Both flanks of a chiller cabinet are closed by this removable, earthed panel, and with 1,500 cabinets a year 3,000 are needed. Measured outward from the cabinet's centreline (x), forward from its rear face (y) and up from the ground (z), the frames' corners stand at x 190.5, y 1.2 and 563; their top ledges at z 644.8 have M4 threads at x 178, y 14 and 549, and the floor's rails, which reach x 205 with their undersides at z 54.2, have M4 threads at x 198, y 100 and 463. A light top cover and a filling hatch rest on the panel's upper edge, part of the fan's 1,100 m³/h of warm air must leave through it, a 12 mm finger must not enter, coolant may drip on it, and the whole cabinet may be at most 460 mm wide.

One panel should fit both flanks and let air out without letting a finger in. The screw positions are symmetrical about mid-depth, y 281.5. I centre the louvres there too, so the same part turned half round fits the other side.

It is 1.2 mm DC01 steel, punched, bent and powder-coated. There are 264 louvres in eight columns, 24 rows in the outer two and 36 in the rest. Each is 40 mm wide, cut on three sides and pushed in, which leaves an opening about 10 mm high, too low for a 12 mm finger. The slats stay attached at their lower edge and lean inward at 40°, so a drip on them runs back outside.

All four edges are folded in. The top flange is 36.5 mm wide, to reach the screws at x 178 and give the cover a seat. The other three are 15 mm: those at front and rear close the corners beside the frames, and the bottom one is screwed under the floor's rail. That flange's bend, of 1.2 mm inside radius, starts at x 204.1, and a square lower edge on the rail at x 205 would run 0.3 mm into it and keep the flange from lying flat. I therefore ask the base's designer for a 1 mm chamfer along that edge of both rails. The rail's flat underside then ends at x 204, short of the bend, and the chamfer's upper edge clears the bend by 0.3 mm. An earth stud sits in the top flange.

The model, in CadQuery:

```python
"""Side panel."""

from math import cos, radians, sin, tan
import cadquery as cq

HALF = 206.5
DEPTH = 563
SKIN = 1.2  # sheet, bent at an inside radius of its thickness
SIDE_LO, SIDE_HI, SIDE_WRAP, SIDE_FLANGE = 53, 646, 191.5, 170
LOUVRE_W, LOUVRE_L, LOUVRE_RISE, LOUVRE_Z, LOUVRE_PITCH = 40, 10, 40, 95, (47, 12.7)
LOUVRE_ROWS = (24, 36, 36, 36, 36, 36, 36, 24)

SIDE_TOP_SCREWS = [(178, y) for y in (14, DEPTH - 14)]
SIDE_FOOT_SCREWS = [(198, y) for y in (100, DEPTH - 100)]
EARTHED = (185, 100)
LOUVRES = [(DEPTH / 2 + (column - 3.5) * LOUVRE_PITCH[0], LOUVRE_Z + row * LOUVRE_PITCH[1]) for column, rows in enumerate(LOUVRE_ROWS) for row in range(rows)]

face, inside = HALF - SKIN / 2, HALF - SKIN


def bent(workplane, low, high, low_end, high_end, length):
    """Sheet folded into a channel, with its web at HALF and a flange at low and at high."""
    outer = 2 * SKIN
    return (
        workplane.moveTo(low_end, low)
        .lineTo(HALF - outer, low)
        .tangentArcPoint((outer, outer))
        .lineTo(HALF, high - outer)
        .tangentArcPoint((-outer, outer))
        .lineTo(high_end, high)
        .lineTo(high_end, high - SKIN)
        .lineTo(inside - SKIN, high - SKIN)
        .tangentArcPoint((SKIN, -SKIN))
        .lineTo(inside, low + 2 * SKIN)
        .tangentArcPoint((-SKIN, -SKIN))
        .lineTo(low_end, low + SKIN)
        .close()
        .extrude(length)
    )


lean, kink = cq.Vector(-sin(radians(LOUVRE_RISE)), cos(radians(LOUVRE_RISE))), SKIN / 2 * tan(radians(LOUVRE_RISE / 2))
tip, across = cq.Vector(face, 0) + lean * LOUVRE_L, cq.Vector(lean.y, -lean.x) * (SKIN / 2)
slat = (  # lanced on three sides and pushed in
    cq.Workplane("XZ", origin=(0, LOUVRE_W / 2, 0))
    .polyline([(HALF, -kink), (HALF, kink), (tip + across).toTuple()[:2], (tip - across).toTuple()[:2], (inside, -kink)])
    .close()
    .extrude(LOUVRE_W)
)
slats = cq.Workplane("XY").pushPoints([(0, y, z) for y, z in LOUVRES]).eachpoint(lambda place: slat.val().moved(place), True)

wrap = bent(cq.Workplane("XY", origin=(0, 0, SIDE_LO + 3)), 0, DEPTH, SIDE_WRAP, SIDE_WRAP, SIDE_HI - SIDE_LO - 6)
flanges = bent(cq.Workplane("XZ", origin=(0, DEPTH - 3, 0)), SIDE_LO, SIDE_HI, SIDE_WRAP, SIDE_FLANGE, DEPTH - 6)
top_plane = cq.Workplane("XY", origin=(0, 0, SIDE_HI))
foot_plane = cq.Workplane("XY", origin=(0, 0, SIDE_LO))
side_plane = cq.Workplane("YZ", origin=(HALF, 0, 0))

panel = (
    wrap.union(flanges)
    .copyWorkplane(top_plane)
    .pushPoints(SIDE_TOP_SCREWS)
    .circle(5 / 2)
    .cutBlind(-2 * SKIN)
    .copyWorkplane(foot_plane)
    .pushPoints(SIDE_FOOT_SCREWS)
    .circle(5 / 2)
    .cutBlind(2 * SKIN)
    .copyWorkplane(top_plane)
    .pushPoints([EARTHED])
    .circle(4 / 2)
    .cutBlind(-2 * SKIN)
    .copyWorkplane(side_plane)
    .pushPoints([(y, z + (LOUVRE_L - kink) / 2) for y, z in LOUVRES])
    .rect(LOUVRE_W, LOUVRE_L + kink)
    .cutBlind(-2 * SKIN)
    .union(slats)
)

result = panel
```
